This pinion takes the whole power of a model helicopter's motor to the main gear. The gear is acetal, 150 teeth, module 0.5, 20° pressure angle, 4 mm wide. The ratio must be between 10.5 and 11 to 1.

The motor has a plain 3.17 mm shaft, parallel to the gear's axis, and can be shifted in slots around a centre distance of 41.2 mm. Taking the gear's lower face as zero, the shaft ends at -1 mm and the deck's underside is at +8.5 mm. The motor stands on the deck and should lift out with the pinion in place, through an opening 9 mm wide.

Peak torque is 0.07 N m at 30,000 rpm. It runs dry, outdoors, with some dust. Yearly need: 1,000.

The ratio allows only 14 teeth: 150 / 14 = 10.7. At 20° a standard tooth is undercut below 17, so the profile is shifted outward by 0.3 module. That also leaves 1.45 mm between root and bore. The tip circle is 8.3 mm, which passes the 9 mm opening.

Peak torque puts 20 N on a tooth (0.07 / 0.0035). Brass C360 carries that, runs well dry against acetal and cuts cleanly. The blank is turned and reamed, then hobbed, so the teeth run true to the bore.

The pinion is 6 mm wide on a 4 mm gear, so it still covers the full face if it sits up to 1 mm high or low. The bore is 0.02 mm under the shaft for a press fit, with no set screw to unbalance it at 30,000 rpm. The torque at which it slips is to be tested.

The model, in CadQuery:

```python
"""Motor pinion. z = 0 is its lower face, level with the shaft's end, 1 mm below the main gear's lower face."""

from math import acos, cos, degrees, pi, radians, sin, tan
import cadquery as cq

PRESS = 0.02
MODULE, BACKLASH = 0.5, 0.06
PINION_TEETH = 14
PINION_SHIFT = 0.3
PINION_W = 6
MOTOR_SHAFT = 3.17


def polar(r, angle):
    return r * cos(radians(angle)), r * sin(radians(angle))


def gear_profile(teeth, shift=0):
    """Involute spur teeth; one is centred on +x."""
    pitch_r, pressure = MODULE * teeth / 2, radians(20)
    base, tip, root = pitch_r * cos(pressure), pitch_r + MODULE * (1 + shift), pitch_r - MODULE * (1.25 - shift)
    half_tooth = (MODULE * (pi / 2 + 2 * shift * tan(pressure)) - BACKLASH) / 2 / pitch_r + tan(pressure) - pressure
    low = max(base, root)
    flank = [(r, degrees(half_tooth - tan(acos(base / r)) + acos(base / r))) for r in (low, (low + tip) / 2, tip)]
    foot, step = flank[0][1], 360 / teeth
    profile = cq.Workplane("XY").moveTo(*polar(low, -foot))
    for k in range(teeth):
        rising = [polar(r, k * step - a) for r, a in flank]
        falling = [polar(r, k * step + a) for r, a in reversed(flank)]
        profile = profile.threePointArc(*rising[1:]).lineTo(*falling[0]).threePointArc(*falling[1:])
        if low > root:
            profile = profile.lineTo(*polar(root, k * step + foot)).lineTo(*polar(root, (k + 1) * step - foot))
        profile = profile.lineTo(*polar(low, (k + 1) * step - foot))
    return profile.close()


pinion = (
    gear_profile(PINION_TEETH, PINION_SHIFT)
    .extrude(PINION_W)
    .faces(">Z")
    .workplane(origin=(0, 0, PINION_W))
    .hole(MOTOR_SHAFT - PRESS)
)

result = pinion
```
